A restaurant robot carries dishes on flat trays between two uprights whose faces are 400 mm apart; this is the tray for its two upper levels, 3,000 a year. Measured from the tray's centre, it rests on a steel channel 180 mm long fore and aft, whose middle lies 35 mm behind centre on one level and 74 mm on the other. M4 fixings must come down through the channel 179.5 mm to either side, at 4 and 104 mm behind centre, with nothing standing up on top, where a loose silicone mat lies, 379 x 437 mm and 3 mm thick. The upper level's mat also has a rim 5 mm high that runs round its corners; the other's is flat. The tray may be up to 500 mm long; dishes must not slide off it, and it has to wipe clean easily. Dishes weigh 10 kg, and a guest may press down with 200 N, 215 mm ahead of centre. Keep it light.

The worst case is the guest's 200 N, about 200 mm beyond the end of the channel: 40 N m. Aluminium 5052-H32 bends without cracking and keeps the tray light, so I use 3 mm sheet, 392 x 450 mm, with 4 mm free beside each upright.

The side lips stop dishes and also stiffen the tray. At 17 mm high they raise the section's second moment from about 880 to 7,900 mm⁴. As a beam, the front edge then sinks by about 1 mm instead of 9. Stress at the lip's edge is about 75 MPa, well below yield. The end lips are only 12 mm high, where hands reach in.

All lips stop 40 mm short of the corners. The corners stay flat and round, so there is nothing to weld and no pocket for dirt. Between the lips' ends each corner is open by 52 mm, so a 74 mm ramekin, whose foot is 66 mm wide, cannot slide out there. Lips that stop 66 mm short would save 30 g but leave 89 mm open, and on the lower of the two levels, whose mat is flat, only the mat's grip would hold the ramekin. A foot under 52 mm can still pass, so a cup that small needs its saucer.

Four 4 mm holes take studs pressed in flush from above. One hole pattern suits both channel positions, so both levels share one tray. It is powder coated.

The part in build123d (millimetres):

```python
"""Tray."""

import math
from build123d import *

LEAN = 9
ARCH_Y = 42
NARROW = 213
WIDE = 227
THICK = 27
LOW_STEP = 382
HIGH_STEP = 898
TUBE_W = 15
TRAY_Z = (292, 498, 747)  # undersides
TRAY_SIZE = (392, 450)
TRAY_R = 55
TRAY_T = 3
SIDE_LIP, END_LIP, LIP_BACK = 17, 12, 40  # the lips' ends leave 52 mm open at each corner, too narrow for a ramekin
FRAME_DROP = (15, 42)
STUD_IN = 20
STUD_PITCH = 100
BUSH_Z = [(z - FRAME_DROP[0]) / math.cos(math.radians(LEAN)) + FRAME_DROP[0] - drop for z in TRAY_Z for drop in FRAME_DROP]
BUSH_COLLAR = 6.5


def tan(degrees):
    return math.tan(math.radians(degrees))


def oblong(w, h, r=0, x=0, y=0):
    return [(x + i * w / 2, y + j * h / 2, r) for i, j in ((1, -1), (1, 1), (-1, 1), (-1, -1))]


def grid(w, h, x=0, y=0):
    return [p[:2] for p in oblong(w, h, 0, x, y)]


def outline(corners, inset=0):
    """The face within anticlockwise corners (u, v, radius), moved in by inset."""
    points, marks = [Vector(*c[:2]) for c in corners], []
    for k, corner in enumerate(corners):
        come, go = (points[k] - points[k - 1]).normalized(), (points[(k + 1) % len(points)] - points[k]).normalized()
        turn = math.atan2(come.cross(go).Z, come.dot(go))
        inward = Vector(0, 0, 1).cross(come + go).normalized()
        tip = points[k] + inward * (inset / math.cos(turn / 2))
        if len(corner) < 3 or not corner[2]:
            marks.append([tip])
            continue
        radius = max(corner[2] - inset * math.copysign(1, turn), 0.5)
        run, rise = radius * abs(math.tan(turn / 2)), math.copysign(radius / math.cos(turn / 2) - radius, turn)
        marks.append([tip - come * run, tip + inward * rise, tip + go * run])
    edges = []
    for last, mark in zip(marks[-1:] + marks, marks):
        if (mark[0] - last[-1]).length > 1e-6:
            edges.append(Edge.make_line(last[-1], mark[0]))
        if len(mark) == 3:
            edges.append(Edge.make_three_point_arc(*mark))
    return Face(Wire(edges))


def prism(plane, corners, start, end, inset=0):
    return Solid.extrude(plane.offset(start) * outline(corners, inset), plane.z_dir * (end - start))


def peg(at, along, d, length, draft=0):
    """A round pin of diameter d at its start, which widens by its draft."""
    plane = Plane(origin=at, z_dir=along)
    return Solid.make_cone(d / 2, d / 2 + length * tan(draft), length, plane) if draft else Solid.make_cylinder(d / 2, length, plane)


def folded(path, t, bend=1):
    """The corners of a bent sheet's section: the metal lies left of the path, and bends have an inner radius of bend times t."""
    points, near, far = [Vector(*p) for p in path], [], []
    ways = [(b - a).normalized() for a, b in zip(points, points[1:])]
    for point, come, go in zip(points, ways[:1] + ways, ways + ways[-1:]):
        turn = math.atan2(come.cross(go).Z, come.dot(go))
        other = point + Vector(0, 0, 1).cross(come + go).normalized() * (t / math.cos(turn / 2))
        radii = (0, 0) if abs(turn) < 1e-9 else sorted((bend * t, bend * t + t), reverse=turn > 0)
        near.append((point.X, point.Y, radii[0]))
        far.append((other.X, other.Y, radii[1]))
    return near + far[::-1]


def cut(*solids):
    add(list(solids), mode=Mode.SUBTRACT)


def holes(points, d, plane=Plane.XY, reach=500):
    cut(*[peg(plane.from_local_coords((*p, -reach)), plane.z_dir, d, 2 * reach) for p in points])


def tray_lips(size):
    """For the side lips and the end lips: the plane of their section, half the span, their height, half their length."""
    w, l = size
    return [(Plane.XZ, w / 2, SIDE_LIP, l / 2 - LIP_BACK), (Plane.YZ, l / 2, END_LIP, w / 2 - LIP_BACK)]


def pad_line(size):
    return oblong(*[side - 4 * TRAY_T - 1 for side in size], TRAY_R - 1)


def frame_y(tier):
    """The middle of a tray frame, between the uprights."""
    return ARCH_Y - (TRAY_Z[tier] - FRAME_DROP[0]) * tan(LEAN)


def like_tiers(tier):
    """The two upper tiers share their tray and their frame."""
    return (1, 2) if tier else (0,)


def collar_x(tier):
    """How far from the middle the steel bushes on each upright end; the brackets that carry the channel are screwed against them."""
    return tube_face(BUSH_Z[2 * tier]) - BUSH_COLLAR


def tray_studs(tier):
    middles = [frame_y(k) for k in like_tiers(tier)]
    return grid(2 * (collar_x(tier) - STUD_IN), STUD_PITCH, 0, sum(middles) / len(middles))


TUBE_X = (NARROW - THICK / 2, WIDE - THICK / 2)


def tube_face(z):
    """The inner face of the right tube at that height."""
    return TUBE_X[LOW_STEP < z < HIGH_STEP] - TUBE_W / 2


size = TRAY_SIZE
tier = 1

with BuildPart() as sheet:
    extrude(outline(pad_line(size), 1), TRAY_T)
    for plane, half, high, run in tray_lips(size):
        add(prism(plane, folded([(-half, high), (-half, 0), (half, 0), (half, high)], TRAY_T), -run, run))
    tips = [e for e in sheet.edges() if abs(e.length - TRAY_T) < 1e-6 and e.center().Z > END_LIP - 0.1]
    fillet(tips, 3)
    holes(tray_studs(tier), 4)  # M4 clinch studs

result = sheet.part
```
